All sizes in mm, from the cooling coil's centre line, the wall face and the top of the coil's end flanges.

- Job: a floor between a fan and the coil below it, parting them from the room air around.
- Coil: fins span 54 each side. End flanges take 3.5 tapping screws at 69 each side, 70 and 120 from the wall face. The feet of a fan hood lie on the deck under the same screws.
- Fan: throat 116 across, axis 1.2 left and 68 from the wall face. It sits on a drawer 119 wide that slides out at the front. A foam seal behind the drawer's front, from 66.4 left to 64 right, slides out with it.
- The drawer's front is held by two 3.5 tapping screws at 73 left and 69 right, 10 up. They must bite in a plane 138 from the wall face.
- Below: box walls, outer faces 84 left, 75 right and 139 from the wall face.
- Room: 95 left, 77.5 right; back plate at 1.2.
- An M4 earth stud is needed.
- Load: fan and drawer, 5 N. Damp air. 3,000 a year.

Air that slips past the fin ends is not cooled, so the opening matters most. It follows the fan's 116 mm throat but is cut to 104 mm across, inside the 108 mm span of the fins.

The deck is 1 mm galvanised DX51D, laser-cut and folded; the zinc stands the damp. A load of 5 N is small for a sheet clamped by four screws. Their holes are 4.5 mm, clear of the 3.5 mm thread.

Two ears fold up 16 mm at the front corners, with 2.7 mm pilot holes for the drawer's screws. They stand 131.5 mm apart, so the 119 mm drawer and its 130.4 mm seal pass between them. Between the ears the sheet runs forward to the box's front face.

The sides overhang the box walls by 1.4 mm, which gives sealant a ledge. The rear edge stops 0.2 mm short of the back plate. A 4 mm hole takes the earth stud on the left, outside the hood.

CAD program (build123d, mm):

```python
"""Fan deck. The coil's centre line is at x = 63, the wall face at y = 0 with the front toward -y, and the top of the coil's end flanges at z = 180."""

from itertools import pairwise
from math import radians, tan
from build123d import *

SHEET = 1
HEAVY = 1.2
SEAM = 0.2
M4_HOLE = 4.5
PILOT = 2.7
SIDES = (-1, 1)
EDGE_Y = -HEAVY - SEAM
COLD_X = 63
DUCT_LEFT = 1
DECK_Z = 180
BOX_LEFT = -21
BOX_RIGHT = 138
BOX_Y = -139
DECK_X, EARS, EAR_TOP = (BOX_LEFT - 1.4, BOX_RIGHT + 1.4), (-4, 127.5), DECK_Z + 16  # the drawer passes between the ears
HOOD_LEFT = DUCT_LEFT - SHEET - 0.4
HOOD_RIGHT = 124
INNER_FAN = (119, 25, 105, 116)
FAN_SEAT = Vector((HOOD_LEFT + HOOD_RIGHT) / 2, -68, DECK_Z + 2 * SHEET)
DRAWER_SCREWS = [(x, DECK_Z + 10) for x in (-10, 132)]
DECK_SCREWS = [(COLD_X + s * 69, y) for s in SIDES for y in (-70, -120)]
EVAPORATOR = (6, 110)
DECK_STUD = Vector(-16.5, -70, DECK_Z + SHEET)
HANGING = (Align.CENTER, Align.CENTER, Align.MAX)


def span(u0, u1, v0, v1):
    return [(u0, v0), (u1, v0), (u1, v1), (u0, v1)]


def flat(plane, outline, start, t=SHEET):
    """A flat piece of sheet."""
    with BuildPart() as part:
        with BuildSketch(plane.offset(start)):
            Polygon(*outline, align=None)
        extrude(amount=t, dir=plane.z_dir)
    return part.part


def bent(plane, corners, start, end, t=SHEET, closing=(), radius=None):
    """A folded strip, its metal to the left of the corners. Closing legs are wider, to shut a box's seams."""
    r, ways = radius or t, [(Vector(b) - Vector(a)).normalized() for a, b in pairwise(corners)]
    setbacks = [0, *[(r + t if u.cross(v).Z > 0 else r) * tan(radians(u.get_angle(v) / 2)) for u, v in pairwise(ways)], 0]
    legs = []
    for (a, b), way, (before, after) in zip(pairwise(corners), ways, pairwise(setbacks)):
        a, b, left = Vector(a) + way * before, Vector(b) - way * after, Vector(-way.Y, way.X) * t
        legs.append([a, b, b + left, a + left])
    with BuildPart() as part:
        with BuildSketch(plane.offset(start)):
            with BuildLine():
                Line(legs[0][0], legs[0][3])
                for leg in legs:
                    Line(leg[0], leg[1])
                    Line(leg[3], leg[2])
                for (leg, following), way in zip(pairwise(legs), ways):
                    TangentArc(leg[1], following[0], tangent=way)
                    TangentArc(leg[2], following[3], tangent=way)
                Line(legs[-1][1], legs[-1][2])
            make_face()
        extrude(amount=end - start, dir=plane.z_dir)
        for i in closing:
            add(flat(plane, legs[i], start - t + SEAM, end - start + 2 * (t - SEAM)))
    return part.part


def fan_throat():
    """The inner fan's opening, no wider than the fins."""
    with BuildPart() as part, Locations(FAN_SEAT):
        Cylinder(INNER_FAN[3] / 2, 2 * SHEET, align=HANGING)
        Box(EVAPORATOR[1] - 6, INNER_FAN[0], 2 * SHEET, align=HANGING, mode=Mode.INTERSECT)
    return part.part


front = BOX_Y + SHEET
with BuildPart() as part:
    add(flat(Plane.XY, span(*DECK_X, front + 2.5, EDGE_Y), DECK_Z))
    add(flat(Plane.XY, span(EARS[0] + SHEET, EARS[1] - SHEET, BOX_Y, EDGE_Y), DECK_Z))
    for ear in ((BOX_LEFT, EARS[0]), (EARS[1], BOX_RIGHT)):
        add(bent(Plane.YZ, [(front, EAR_TOP), (front, DECK_Z), (EDGE_Y, DECK_Z)], *ear))
    add(fan_throat(), mode=Mode.SUBTRACT)
    with Locations(DECK_SCREWS):
        Hole(M4_HOLE / 2)
    with Locations(DECK_STUD):
        Hole(2)
    with Locations(Plane.XZ), Locations(DRAWER_SCREWS):
        Hole(PILOT / 2)

result = part.part
```
